- Finger grip for a small lift screw on an instrument's arm. It is turned about two turns at a time, between finger and thumb.
- Goes on a steel shank 5.03 mm in diameter and 6 long, which rises from a collar 6.5 in diameter.
- It must sit down on that collar, whose top is 1.5 above the arm when the screw is home.
- The arm below is 15 wide; the grip should not overhang it.
- Torque: up to 0.25 N m at the stop. It must not slip on the shank.
- Handled with gloves, wiped with isopropanol, room air.
- Make 500 a year.

Fingers need grip more than size here. The head is 10 mm across and 8 high, well inside the arm's 15 mm width, with a straight knurl of 38 grooves 0.3 mm deep for gloved fingers. The top edge is rounded to 1 mm.

Below the head a plain neck, 8 mm across and 2 high, keeps the knurl away from the arm and covers the 6.5 mm collar. The 5 mm bore is 6.5 deep. The 6 mm shank therefore never reaches its floor, and the neck always lands on the collar. The press fit has 0.03 mm of interference, and 1.5 mm of wall surrounds it at the neck. Whether it holds 0.25 N m is to be tested.

Aluminium 6061-T6 is turned from bar, with neck, knurl and bore in one chucking so that the knob runs true on its screw. Clear anodising stands up to handling and wiping.

The model, in CadQuery:

```python
"""Thumb knob. Origin under the neck."""

import cadquery as cq

IN = 25.4
EDGE = 0.2  # broken edges
KNURL_DP, KNURL_DEPTH, KNURL_GROOVE_W = 96, 0.3, 0.6  # straight knurl of 96 diametral pitch
THUMB_D, THUMB_H, THUMB_EDGE_R = 10, 8, 1
THUMB_NECK_D, THUMB_NECK_H, THUMB_CHAMFER = 8, 2, 0.4
THUMB_SHANK_D = 5
THUMB_SEAT_DEPTH = 6.5


def rib_count(d):
    return round(d / IN * KNURL_DP)


def knurl_grooves(d, height):
    """The grooves of a straight knurl."""
    groove = (
        cq.Workplane("XY")
        .polyline([(-KNURL_DEPTH, 0), (0, -KNURL_GROOVE_W / 2), (0, KNURL_GROOVE_W / 2)])
        .close()
        .extrude(height)
        .val()
    )
    return (
        cq.Workplane("XY")
        .polarArray(d / 2, 0, 360, rib_count(d))
        .eachpoint(lambda loc: groove.moved(loc))
    )


head = (
    cq.Workplane("XY", origin=(0, 0, THUMB_NECK_H))
    .circle(THUMB_D / 2)
    .extrude(THUMB_H)
    .faces("<Z")
    .edges()
    .chamfer(THUMB_CHAMFER)
    .faces(">Z")
    .edges()
    .fillet(THUMB_EDGE_R)
    .cut(knurl_grooves(THUMB_D, THUMB_NECK_H + THUMB_H))
)

neck = (
    cq.Workplane("XY")
    .circle(THUMB_NECK_D / 2)
    .extrude(THUMB_NECK_H)
    .faces("<Z")
    .edges()
    .chamfer(THUMB_CHAMFER)
)

# A flat-bottomed bore with a lead-in, up from the origin
result = (
    head.union(neck)
    .faces("<Z")
    .workplane(origin=(0, 0, 0))
    .hole(THUMB_SHANK_D, THUMB_SEAT_DEPTH)
    .faces("<Z")
    .edges(cq.selectors.RadiusNthSelector(0))
    .chamfer(EDGE)
)
```
